This is the shaft of a servo motor for 2,000 rpm and 78 N m at peak; stations run back from the mounting face. Its plain 35 mm (+0.01/0) end reaches to -79 and takes 4.4 kN sideways and 1.3 kN inwards at the tip. A lip seal runs on it near 0. Ball bearings sit at 13 to 31 (bore 40) and 195 to 210 (bore 25); a shrunk ring from 7 to 13 holds the front one. Two rotor plates, bore 42, are shrunk on at 47 to 59 and 128 to 140, clocked by a 4 x 4 x 10 key. Between them magnetic poles come within 23.2 mm of the axis and must not be shorted. A coder hub, bore 10, fits over 214.5 to 234.5 with an M4 end screw, clocked to the key by a 2.5 mm dowel at 217. Yearly need: 4,000.

The pull at the tip decides the shaft. At the step from 35 to 40 mm, 4.4 kN x 86 mm bends it with 90 MPa, about 160 MPa at its 1.6 mm fillet. C45 bears 215 MPa untreated. Induction hardening from the seal to behind the front bearing adds strength there and a hard track for the lip.

The shaft is turned, then ground on every seat in one holding, so that the seats run true to each other. A 48 mm collar backs the front bearing. The rotor's seat is 42.07 mm, which gives the plates 0.07 mm of grip. Between the plates the shaft drops to 38 mm, and the gap to the poles grows from 2.2 to 4.2 mm.

Key seat and dowel hole lie in one plane, so the coder follows the poles. The tail is 9.98 mm for a sliding fit, with an M4 thread. Both ends have centres for grinding.

CAD program (build123d, mm):

```python
"""Shaft."""

import math
from build123d import *

SPIGOT_H = 3
LEAD_IN = 0.5
FRONT_L = 55
FRONT_BEARING = (40, 80, 18)  # bore, outside, width
FRONT_BEARING_AT = 13
RETAINER_T = 9
RETAINER_SEAT = RETAINER_T - SPIGOT_H
SHEET = 0.5
LAYERS = 138
IRON_L = LAYERS * SHEET
PLATE_T = 4
IRON_AT = FRONT_L + PLATE_T
ROTOR_PLATE_T = 12
ROD_L = IRON_L + 2 * ROTOR_PLATE_T
ROTOR_SEAT_D = 42
ROTOR_TIGHT = 0.07  # the stainless plates lose 0.025 of it when hot
KEY = (4, 4, 10)  # DIN 6885 A; it clocks the poles to the shaft, and the shrink fit carries the torque
KEY_SEAT_DEPTH = 2.5
RELIEF_D = 38  # between the plates the shaft stands back from the poles, so that it doesn't short the magnets
RELIEF_RAMP = 5
REAR_BEARING = (25, 52, 15)  # 6205
REAR_BEARING_AT = 195
SHAFT_D = 35
SHAFT_OUT = 79
SHAFT_CHAMFER = 1
CENTRE_HOLE = (4, 8.5, 9)  # drill, mouth, depth
JOURNAL_TIGHT = 0.01  # k5
JOURNAL_AT = RETAINER_SEAT + 1
COLLAR_D = 48
COLLAR_AT = FRONT_BEARING_AT + FRONT_BEARING[2]
ROTOR_AT = IRON_AT - ROTOR_PLATE_T
WAIST_D = 32
WAIST_AT = ROTOR_AT + ROD_L + 2
TAIL_D = 20
TAIL_AT = REAR_BEARING_AT + REAR_BEARING[2] + 1
STUB_D = 9.98
STUB_AT = 214.5
STUB_L = 20
STUB_TAP_DEPTH = 12
TAIL_CENTRE_D = 6
SHAFT_FILLETS = {JOURNAL_AT: 1.6, COLLAR_AT: 0.8, ROTOR_AT: 0.8}  # at the roots of the steps that bend most
KEY_AT = ROTOR_AT + ROTOR_PLATE_T / 2
KEY_FLOOR = (ROTOR_SEAT_D + ROTOR_TIGHT) / 2 - KEY_SEAT_DEPTH
DOWEL = (2.5, 12)  # across the stub, in line with the key: it clocks the coder to the poles
DOWEL_HOLE = DOWEL[0] - 0.02  # reamed under size, so that every dowel is tight
DOWEL_AT = STUB_AT + 2.5
PITCH = {3: 0.5, 4: 0.7, 5: 0.8, 6: 1}
ON_FLOOR = (Align.CENTER, Align.CENTER, Align.MIN)


def polar(radius, angle):
    return radius * math.cos(math.radians(angle)), radius * math.sin(math.radians(angle))


def slope(angle):
    return math.tan(math.radians(angle))


def tap_drill(size):
    return round(size - PITCH[size], 1)


def drill_depth(size, thread):
    """Full-diameter depth of the drilled hole under a blind thread."""
    return thread + 3 * PITCH[size]


def section(points, rounds=()):
    """Half section through the axis from (radius, z) points; rounds: (index of a point, radius)."""
    with BuildSketch(Plane.XZ, mode=Mode.PRIVATE) as half:
        with BuildLine():
            Polyline(*points, close=True)
        make_face()
        for index, radius in rounds:
            fillet(half.vertices().sort_by_distance((*points[index], 0))[0], radius)
    return half.sketch


def turned(points, rounds=()):
    with BuildPart(mode=Mode.PRIVATE) as body:
        revolve(section(points, rounds), Axis.Z)
    return body.part


def tapped_hole(size, thread):
    """A blind tapped hole that runs from z = 0 toward +z."""
    core, depth = tap_drill(size) / 2, drill_depth(size, thread)
    return turned([(0, 0), (size / 2, 0), (size / 2, thread), (core, thread), (core, depth), (0, depth + core / slope(59))])


def facing_out(angle, radius, z):
    """A plane at the given radius from the axis: its normal points away from the axis, its y to the front."""
    return Plane(origin=(*polar(radius, angle), z), x_dir=(*polar(1, angle - 90), 0), z_dir=(*polar(1, angle), 0))


def shaft_steps():
    """Each diameter of the shaft with the stations where it starts and ends."""
    sizes = [SHAFT_D, FRONT_BEARING[0] + JOURNAL_TIGHT, COLLAR_D, ROTOR_SEAT_D + ROTOR_TIGHT, WAIST_D, REAR_BEARING[0] + JOURNAL_TIGHT, TAIL_D, STUB_D]
    stations = [-SHAFT_OUT, JOURNAL_AT, COLLAR_AT, ROTOR_AT, WAIST_AT, REAR_BEARING_AT, TAIL_AT, STUB_AT, STUB_AT + STUB_L]
    return list(zip(sizes, stations, stations[1:]))


def shaft_relief():
    """Diameters and stations of the waist under the poles."""
    seat, end = ROTOR_SEAT_D + ROTOR_TIGHT, IRON_AT + IRON_L
    return [(seat, IRON_AT), (RELIEF_D, IRON_AT + RELIEF_RAMP), (RELIEF_D, end - RELIEF_RAMP), (seat, end)]


drill, mouth, depth = CENTRE_HOLE
with BuildPart() as shaft:
    for d, start, end in shaft_steps():
        with Locations((0, 0, start)):
            Cylinder(d / 2, end - start, align=ON_FLOOR)
    rims = shaft.faces().filter_by(Plane.XY).sort_by(Axis.Z)
    chamfer(rims[0].outer_wire().edges(), SHAFT_CHAMFER)
    rims = shaft.faces().filter_by(Plane.XY).sort_by(Axis.Z)
    chamfer([rim.outer_wire().edge() for rim in rims[1:]], LEAD_IN)
    for station, radius in SHAFT_FILLETS.items():
        fillet(shaft.edges().filter_by(GeomType.CIRCLE).filter_by_position(Axis.Z, station - 0.01, station + 0.01).sort_by(SortBy.RADIUS)[0], radius)
    revolve(section([(dia / 2, z) for dia, z in shaft_relief()] + [(COLLAR_D, IRON_AT + IRON_L), (COLLAR_D, IRON_AT)]), Axis.Z, mode=Mode.SUBTRACT)
    with BuildSketch(facing_out(0, KEY_FLOOR, KEY_AT)):
        SlotOverall(KEY[2], KEY[0], rotation=90)
    extrude(amount=KEY_SEAT_DEPTH, mode=Mode.SUBTRACT)
    with Locations(facing_out(0, 0, DOWEL_AT)):
        Cylinder(DOWEL_HOLE / 2, 2 * STUB_D, mode=Mode.SUBTRACT)
    with Locations(Pos(0, 0, -SHAFT_OUT) * Rot(180, 0, 0)):
        CounterSinkHole(drill / 2, mouth / 2, depth, 60)
    with Locations(Pos(0, 0, STUB_AT + STUB_L) * Rot(180, 0, 0)):
        add(tapped_hole(4, STUB_TAP_DEPTH), mode=Mode.SUBTRACT)
        Cone(TAIL_CENTRE_D / 2, 0, TAIL_CENTRE_D / 2 / slope(30), align=ON_FLOOR, mode=Mode.SUBTRACT)

result = shaft.part
```
